- Holds a swinging filter frame and its stepper in front of a spectrophotometer's entrance slit.
- Datum: x from the beam, to the right seen from the slit; y away from the slit, from the frame's rear face; z from the deck.
- Beam: along y at x 0, z 44, up to 5.6 mm high.
- Frame: pivots at (0, 10) in x and z on a shoulder screw with an M4 thread. A 3 mm dowel at (0, 28) stops it at each homing and must reach y -6.
- Stepper: centred at (15.3, 57.2), behind the frame, with an 8 mm pilot. Its ears, 40 mm long overall, take M3 screws at (0.1, 62.1) and (30.5, 52.2). The shaft ends 14 mm from its mounting face and must carry a 6 mm pinion across teeth at y -5 to -2.
- Gear centres must stay 49.6 mm apart.
- Deck threads: M3 at x -14 and 30, y 26.
- Room: x -40 to 43, y 0 to 38, z up to 90.
- 3,000 a year.

Pivot, stop and motor all belong on one upright face, because the teeth need their 49.6 mm centre distance. A single L of bent steel gives that face and a foot. The bearing and motor holes are finished together in the upright.

The sheet is 4 mm thick so that it can be tapped. The M4 axle gets almost six threads and the M3 motor screws eight, with no nuts in the way of the frame. The stop dowel is pressed into a 2.98 mm hole. With the motor seated at y 4, its shaft still reaches y -10, past the teeth.

The foot turns away from the frame and lies below the motor, where the deck is free. It ends at y 32. Its two holes are 3.8 mm, so the bracket can be shifted slightly on M3 screws.

The upright is 60 mm wide, from x -22 to 38, and carries both motor ears. An 8 mm hole passes the 5.6 mm beam. The steel is blackened against reflections and rust.

The part in CadQuery (millimetres):

```python
"""Filter bracket.

Drawn in the instrument's coordinates: the brief's datum lies at x SLIT_X (153.4), y FILTER_Y (245) and z FLOOR (86).
The brief's deck is FLOOR; DECK is a lower sheet that carries it on spacers.
"""

import math
import cadquery as cq

DECK = 37
SPACER, BASE_T = 45, 4
BASE_Z = DECK + SPACER
FLOOR = BASE_Z + BASE_T
BEAM = 130
PARTITION_X = 53
AXIS_Y = 145
FOCAL = 130
OFF_AXIS = 15


def polar(at, r, angle):
    return at[0] + r * math.cos(math.radians(angle)), at[1] + r * math.sin(math.radians(angle))


def pair(at, reach, angle):
    return [polar(at, reach, angle), polar(at, -reach, angle)]


CAMERA = (PARTITION_X + 2 + FOCAL, AXIS_Y)
GRATING = polar(CAMERA, 100, 180 - 2 * OFF_AXIS)
COLLIMATOR = polar(GRATING, 110, 270 + 2 * OFF_AXIS)
SLIT_X = COLLIMATOR[0]
MODULE = 0.5
PINION_Z = 18
SECTOR_Z = 180
PIVOT = (SLIT_X, 96)
FILTER_Y = 245
FILTER_MESH = 72
STOP_R = 18
FILTER_MOTOR = polar(PIVOT, MODULE * (PINION_Z + SECTOR_Z) / 2 + 0.1, FILTER_MESH)
BRACKET_T = 4
FILTER_FEET = [(SLIT_X - 14, 271), (SLIT_X + 30, 271)]
MOTOR_EARS = 16

MOTOR_PILOT = 8
FILTER_MOTOR_SCREWS = pair(FILTER_MOTOR, MOTOR_EARS, FILTER_MESH + 90)
FILTER_DRILLED = [(PIVOT, 4), ((PIVOT[0], PIVOT[1] + STOP_R), 2.98)] + [(at, 3) for at in FILTER_MOTOR_SCREWS]

t = BRACKET_T
bend_r = 3.5

# Bent sheet: a foot on the floor and an upright wall
bracket = (
    cq.Workplane("YZ", origin=(SLIT_X + 8, 0, 0))
    .polyline([
        (FILTER_Y, FLOOR),
        (FILTER_Y + 32, FLOOR),
        (FILTER_Y + 32, FLOOR + t),
        (FILTER_Y + t, FLOOR + t),
        (FILTER_Y + t, 160),
        (FILTER_Y, 160),
    ])
    .close()
    .extrude(60 / 2, both=True)
)
bracket = bracket.edges(cq.selectors.NearestToPointSelector((SLIT_X + 8, FILTER_Y + t, FLOOR + t))).fillet(bend_r)
bracket = bracket.edges(cq.selectors.NearestToPointSelector((SLIT_X + 8, FILTER_Y, FLOOR))).fillet(bend_r + t)

# Holes in the wall
wall = cq.Workplane("XZ", origin=(0, FILTER_Y, 0))
for at, d in FILTER_DRILLED + [(FILTER_MOTOR, MOTOR_PILOT + 0.1), ((SLIT_X, BEAM), 8)]:
    bracket = bracket.cut(wall.pushPoints([at]).circle(d / 2).extrude(-t, combine=False))

# Screw holes in the foot
feet = cq.Workplane("XY", origin=(0, 0, FLOOR)).pushPoints(FILTER_FEET).circle(3.8 / 2).extrude(t)

result = bracket.cut(feet)
```
